- Floating shelf for a drone's flight controller, whose sensors must be kept from rotor vibration of 65 Hz and more.
- Datum: the shelf's centre, y fore and aft.
- Controller: 50 x 81.5 mm, 38 g, flat underside, centred, stuck down with foam tape.
- Four rubber balls stand at x = ±23 mm, y = ±49 mm. Each has a groove 7 mm in diameter for a 1.5 mm sheet, and is made for 12 g.
- A dome encloses it all, with an inside radius of 71.8 mm.
- Bundles of leads drop from the controller's two ends into slots in the deck below, centred at y = ±62 mm.
- 200 a year.

The balls are the spring, so this shelf's mass is part of the tuning. Four balls at 12 g want 48 g. The controller takes 38 g and leaves 10 g.

A routed sheet of phenolic laminate, 1.5 mm thick to suit the balls' grooves, comes to about that. The outline is 61 x 113 mm with 7.5 mm corners concentric with the 7 mm ball holes, so 4 mm of sheet surrounds each. Its corners reach 62 mm from the centre, inside the dome. A 26 x 44 mm window in the middle trims the mass, and the controller still has a 12 mm strip under each side for its tape. What is left is about 4,900 mm² x 1.5 mm, or 10 g.

A notch 26 mm wide and 13 mm deep in each end gives the leads a way down. It stops short of the controller, which stays fully supported lengthwise.

CAD program (CadQuery, mm):

```python
"""Controller plate."""

import cadquery as cq

SHEET_T = 1.5
DAMPER_NECK = 7
FC_DAMPERS = (46, 98)

notch = cq.Sketch().rect(26, 26).vertices().fillet(5)
window = cq.Sketch().rect(26, 44).vertices().fillet(5)

plate = (
    cq.Workplane("XY")
    .rect(FC_DAMPERS[0] + 15, FC_DAMPERS[1] + 15)
    .extrude(SHEET_T)
    .edges("|Z")
    .fillet(7.5)
)

plate = plate.cut(
    cq.Workplane("XY")
    .rarray(FC_DAMPERS[0], FC_DAMPERS[1], 2, 2)
    .circle(DAMPER_NECK / 2)
    .extrude(SHEET_T)
)

plate = plate.cut(
    cq.Workplane("XY")
    .pushPoints([(0, -(FC_DAMPERS[1] + 15) / 2), (0, (FC_DAMPERS[1] + 15) / 2)])
    .placeSketch(notch)
    .extrude(SHEET_T)
)

plate = plate.cut(cq.Workplane("XY").placeSketch(window).extrude(SHEET_T))

result = plate
```
